This part carries the shoulder joint of a desktop robot arm, with its worm and servo. Datum: the shoulder axis; x toward the servo, y up, z = 0 at mid-width.

- Pivot bolt from the z = −11 side: 15.3 mm shank, 17 mm head with a 45° underside, flush.
- The arm's worm wheel, 11.5 mm radius, has its face at z = −4. A 25° lug on it, radii 10.8 to 14.5 mm, reaches down to z = −7.2. Travel must end after 150°, with the lug between 20° and 195° from +x.
- Worm along x at y = −16.5: 14 mm across, with a 6.4 mm journal from x = −7.5 to −10.5. A 9 mm washer, screwed to the journal's end at x = −10.5, is its thrust collar. Thrust 95 N either way.
- Servo: 12 mm wide, ears against x = 17.1, ear screw at y = −25.15.
- Floor at y = −34.9, with a 3 mm peg at x = 3, z = 1. Screws come up at x = −3 and 10, z = −4.
- It passes a lid slot 22.8 mm wide.
- The drum's flat wall stands at x = −14, up to y = −14.9.
- The elbow servo's lead runs down past the wheel, on the side away from this servo, at z = 3.6 to 7.
- The arm may hit its stops with 1 N m. Quantity 100 a year.

The worm pushes with 95 N, 16.5 mm below the pivot, so pivot, worm bearing and servo seat belong in one piece. It is PLA, printed on its far side. The layers then lie along that load, and the pivot bore stands upright for reaming to 15.5 mm.

The side plate is 3.5 mm thick. A hub raises it to z = −4.1, which makes the bearing 6.9 mm long including the countersink and leaves 0.1 mm to the wheel.

Beside the hub, two raised blocks end at 20° and 195°. These ends are the stops. A wall beside the mesh keeps leads out of the teeth.

The worm's journal runs in a block 2.8 mm thick with a 6.8 mm bore. Both faces of the block take thrust, with 0.2 mm of float. A solid foot joins this block to the servo's seat and takes the floor screws.

CAD program (CadQuery, mm):

```python
"""Shoulder bracket."""

import math
import cadquery as cq

PUSH = 0.15  # a side, between printed pieces that stand still
RUN = 0.2  # a side, in printed bearings
SLIDE = 0.3  # between printed faces that pass each other
EDGE = 0.4  # broken edges and lead-ins
PILOT_D = 1.6
PILOT_DEPTH = 6.5
PEG_D, PEG_H = 3, 2  # locating pegs
SERVO_L, SERVO_W, SERVO_AXIS = 22.5, 12, 6
EAR_T = 2.5
EAR_PITCH = 27.8
SERVO_TOP = 6.6
SERVO_MID = SERVO_AXIS - SERVO_L / 2
NEAR_HOLE = SERVO_MID + EAR_PITCH / 2
POCKET = SERVO_W / 2 + PUSH
MODULE = 1
WHEEL_TEETH, WORM_D = 21, 12  # single start, 4.8 degrees of lead: it locks itself
WORM_DROP = (WHEEL_TEETH * MODULE + WORM_D) / 2
WORM_MID, WORM_END, JOURNAL_D, JOURNAL_L, WORM_FLOAT = 19.6, 27.1, 6.4, 3, 0.1  # along the servo's axis
BLOCK_FROM, BLOCK_TO, BLOCK_HALF = WORM_END - WORM_MID + WORM_FLOAT, WORM_END - WORM_MID + JOURNAL_L - WORM_FLOAT, 7  # the worm's journal and thrust bearing
DRUM_FLAT = -41
FLOOR = 24.6
DECK = 44.6
SHOULDER_X = -27
SHOULDER_Z = 59.5
LIMB_R, SIDE, PLATE_T = 14.5, 11, 3.5
INSIDE = SIDE - PLATE_T
SHOULDER_RANGE = (-5, 145)
WHEEL_FACE, HUB_R = 4, 10.5
PIVOT_PLAY, PIVOT_FLOAT = 0.1, 0.1  # a side in the reamed bore, and at each of the two thrust faces
BOSS_FACE = WHEEL_FACE + PIVOT_FLOAT
STOP_AT, STOP_ANGLE = 195, 25  # where the open link's lug lands, and the width of the lug
GUARD_R = 12
GUARD_FROM = 207
GUARD_TO = 230
BOLT_HEAD_D = 17
BOLT_RIM = 0.4
BOLT_SHANK_D = 15.3
BED_DROP = 7.5
NECK_FROM, NECK_TO, FOOT_SCREWS, FOOT_PEG = -11.3, 9, [(-3, -4), (10, -4)], (3, 1)  # shoulder bracket


def level(z):
    return cq.Workplane("XY", origin=(0, 0, z))


def polar(r, degrees):
    return r * math.cos(math.radians(degrees)), r * math.sin(math.radians(degrees))


def span(z, x0, x1, y0, y1):
    """A rectangle between limits."""
    return level(z).center((x0 + x1) / 2, (y0 + y1) / 2).rect(abs(x1 - x0), abs(y1 - y0))


def sector(z, inner, outer, start, end):
    """A part of a ring, between two angles."""
    middle = (start + end) / 2
    return (
        level(z)
        .moveTo(*polar(inner, start))
        .lineTo(*polar(outer, start))
        .threePointArc(polar(outer, middle), polar(outer, end))
        .lineTo(*polar(inner, end))
        .threePointArc(polar(inner, middle), polar(inner, start))
        .close()
    )


def pivot_cheek(travel):
    """On the inside of the bracket's plate, on -z: the hub that the wheel's face runs on, the lug's two stops, and the guard that keeps the lead from the mesh."""
    folded = STOP_AT - STOP_ANGLE - (travel[1] - travel[0])
    stop_h = INSIDE - BOSS_FACE - SLIDE
    return (
        level(-INSIDE).circle(HUB_R).extrude(INSIDE - BOSS_FACE)
        .union(sector(-INSIDE, HUB_R - SLIDE, LIMB_R, folded - 2 * STOP_ANGLE, folded).extrude(stop_h))
        .union(sector(-INSIDE, HUB_R - SLIDE, LIMB_R, STOP_AT, GUARD_TO).extrude(stop_h))
        .union(sector(-INSIDE, GUARD_R, LIMB_R, STOP_AT, GUARD_TO).extrude(INSIDE))
        # set back from the lug, so that the two can't nip the lead
        .union(sector(0, GUARD_R, LIMB_R, GUARD_FROM, GUARD_TO).extrude(INSIDE - SLIDE))
    )


def pivot_bearing():
    """The reamed bore and the countersink that a pivot bolt runs in, through a plate on the -z side."""
    shank, mouth = BOLT_SHANK_D / 2 + PIVOT_PLAY, BOLT_HEAD_D / 2 + BOLT_RIM + PIVOT_FLOAT
    return (
        cq.Workplane("XZ")
        .polyline([(0, -SIDE), (mouth, -SIDE), (shank, mouth - shank - SIDE), (shank, -BOSS_FACE), (0, -BOSS_FACE)])
        .close()
        .revolve(360, (0, 0), (0, 1))
    )


floor, deck, ear = FLOOR - SHOULDER_Z, DECK - SHOULDER_Z, WORM_MID - EAR_T
bed = -WORM_DROP - BED_DROP

bracket = (
    level(-SIDE).circle(LIMB_R).extrude(PLATE_T)
    .union(span(-SIDE, NECK_FROM, NECK_TO, deck, 0).extrude(PLATE_T))
    .union(span(-SIDE, DRUM_FLAT - SHOULDER_X + PUSH, ear, floor, deck).extrude(PLATE_T))
    .union(pivot_cheek(SHOULDER_RANGE))
)

# room for the servo's corner
bracket = bracket.cut(
    span(-POCKET, WORM_MID - SERVO_TOP - PUSH, ear, deck, SERVO_L - SERVO_AXIS - WORM_DROP + PUSH).extrude(2 * POCKET)
)

# foot, worm bearing and servo seat
seat_h = INSIDE + SERVO_W / 2
bracket = (
    bracket
    .union(span(-INSIDE, -BLOCK_TO, ear, floor, bed).extrude(seat_h))
    .union(span(-INSIDE, -BLOCK_TO, -BLOCK_FROM, bed, -WORM_DROP + BLOCK_HALF).extrude(seat_h))
    .union(span(-INSIDE, WORM_MID - SERVO_TOP, ear, bed, -WORM_DROP - SERVO_AXIS).extrude(seat_h))
    .union(span(-INSIDE, WORM_MID - SERVO_TOP, ear, -WORM_DROP - SERVO_AXIS, deck).extrude(INSIDE - POCKET))
    .cut(pivot_bearing())
)

bracket = (
    bracket
    .copyWorkplane(cq.Workplane("YZ", origin=(-BLOCK_FROM, -WORM_DROP, 0)))
    .cskHole(JOURNAL_D + 2 * RUN, JOURNAL_D + 4 * RUN, 90, BLOCK_TO - BLOCK_FROM)
    .copyWorkplane(cq.Workplane("YZ", origin=(ear, -WORM_DROP - NEAR_HOLE, 0)))
    .hole(PILOT_D, PILOT_DEPTH)
    .copyWorkplane(cq.Workplane("XZ", origin=(0, floor, 0)))
    .pushPoints(FOOT_SCREWS)
    .hole(PILOT_D, PILOT_DEPTH)
    .copyWorkplane(cq.Workplane("XZ", origin=(0, floor, 0)))
    .pushPoints([FOOT_PEG])
    .hole(PEG_D + 2 * PUSH, PEG_H + EDGE)
)

result = bracket
```
